- Wall between water tank and mains electrics on a chiller's deck; it also carries the control board. 400 a year.
- From the cabinet's front left floor corner, in mm: x right, y back, z up.
- Deck: top z 337.2; M4 threads at x 326, y 100/150/410/500. Cable grommets, 14 across, at x 333, y 214–304.
- Rear panel: inner face y 547.6; M4 screws at x 326, z 365/485.
- Left: drip tray to x 311, tank rim to x 308, z 460. Drier clip: M4, y 466, z 485.7.
- Right: control board's back at x 324; M3 points y 196/324/374 at z 406 and 474, and y 255, z 406. Two M4 earth points at y 470/500, z 420. Display cable tied at y 125, z 440.
- Four sensor cables cross at y 200/225/250/275, z 506.
- Hood: underside z 523.8; rear flange down to z 501. Display board back to y 46.

Water on one side and mains on the other call for a wall that doesn't burn and can be earthed. I punch and fold it from 1.2 mm galvanised steel, which needs no coat, so the earth terminals touch metal.

The wall stands at x 314, 3 mm from the tray, and all its flanges turn right, away from it. It rises to 522, just under the hood. The rear flange stops at 498, because the hood's own flange comes down to 501.

The foot is in two lengths, 90 and 130 mm. A continuous foot would reach x 334 and run into the deck's grommets, which start at x 326. Between the two lengths the wall's edge is 3 mm above the deck.

Sensor cables pass through four 10 mm holes at z 506, well above the tank's rim, so a leak at the rim stays below them. Seven 4.2 mm holes take pressed-in standoffs for the board. The rear panel and the drier's clip screw into tapped collars, as the sheet alone is too thin for an M4 thread.

The part in CadQuery (millimetres):

```python
"""Partition."""

import cadquery as cq

TOP = 525
D = 550
T = 1.2  # sheet, bent at an inside radius of one thickness
RELIEF = 2.5 * T
LIP = 10
FLANGE = 20
SEAM = 24
INSET = 12
REAR = D - 2 * T
DECK = 336
DECK_TOP = DECK + T
M4_CLEAR = 5
COLLAR_H = 1.3
STANDOFF_HOLE = 4.2
BAY_Y = 510
DRIER_L = 80
DRIER_Y = 426
CLIP_REACH = 17
CAPILLARY_PITCH = 3
CAPILLARY_TURNS = 10.5
CAPILLARY_Z = 471.2
DRIER_Z = CAPILLARY_Z + CAPILLARY_TURNS * CAPILLARY_PITCH
WALL_X, WALL_Y, WALL_TOP = 314, 75, 522
BOARD_Y, BOARD_Z = 190, 480
CONTROL_POSTS = [(x, y) for x in (6, 134, 184) for y in (-6, -74)] + [(65, -74)]
EARTH_STUDS = [(y, 420) for y in (470, 500)]
GROMMET_HOLE = 10
WALL_GROMMETS = [(y, 506) for y in (200, 225, 250, 275)]
DISPLAY_TIE = (125, 440)
WALL_FOOT = [(WALL_X + INSET, y) for y in (100, 150, 410, 500)]
WALL_REAR = [(WALL_X + INSET, z) for z in (365, 485)]
DRIER = [(DRIER_Y + DRIER_L / 2, DRIER_Z - CLIP_REACH)]


def folded(origin, normal, rise, length):
    """A bent strip: a flange along x and a leg along the wall, from the outer corner."""
    return (
        cq.Workplane(cq.Plane(origin, (1, 0, 0), normal))
        .moveTo(FLANGE, 0)
        .lineTo(2 * T, 0)
        .tangentArcPoint((0, 2 * T), relative=False)
        .lineTo(0, rise)
        .lineTo(T, rise)
        .lineTo(T, 2 * T)
        .tangentArcPoint((2 * T, T), relative=False)
        .lineTo(FLANGE, T)
        .close()
        .extrude(length)
    )


def pins(plane, points, d, length=T):
    return plane.pushPoints(points).circle(d / 2).extrude(length)


def tapped_collars(body, plane, points, d=4):
    length = T + COLLAR_H
    return body.union(pins(plane, points, d + T, length)).cut(pins(plane, points, d, length))


side = cq.Workplane("YZ", origin=(WALL_X, 0, 0))
foot = cq.Workplane("XY", origin=(0, 0, DECK_TOP))
rear = cq.Workplane("XZ", origin=(0, REAR, 0))

wall = cq.Workplane("XY", origin=(WALL_X, WALL_Y, DECK_TOP + RELIEF)).box(
    T, BAY_Y + 15 - WALL_Y, WALL_TOP - DECK_TOP - RELIEF, centered=False
)

# rear flange
flange_top = TOP - SEAM - RELIEF
wall = wall.union(
    folded((WALL_X, REAR, flange_top), (0, 0, -1), REAR - BAY_Y, flange_top - DECK_TOP - RELIEF)
)

# feet
for start, end in ((WALL_Y, 165), (395, BAY_Y + 15)):
    wall = wall.union(folded((WALL_X, end, DECK_TOP), (0, -1, 0), LIP, end - start))

wall = wall.cut(pins(side, [(BOARD_Y + x, BOARD_Z + y) for x, y in CONTROL_POSTS], STANDOFF_HOLE))
wall = wall.cut(pins(side, WALL_GROMMETS, GROMMET_HOLE))

# Two holes leave a bar for a cable tie.
tie_y, tie_z = DISPLAY_TIE
wall = wall.cut(pins(side, [(tie_y, tie_z - M4_CLEAR), (tie_y, tie_z + M4_CLEAR)], M4_CLEAR))

wall = wall.cut(pins(side, EARTH_STUDS, 4))
wall = wall.cut(pins(foot, WALL_FOOT, M4_CLEAR))
wall = tapped_collars(wall, rear, WALL_REAR)
wall = tapped_collars(wall, side, DRIER)

result = wall
```
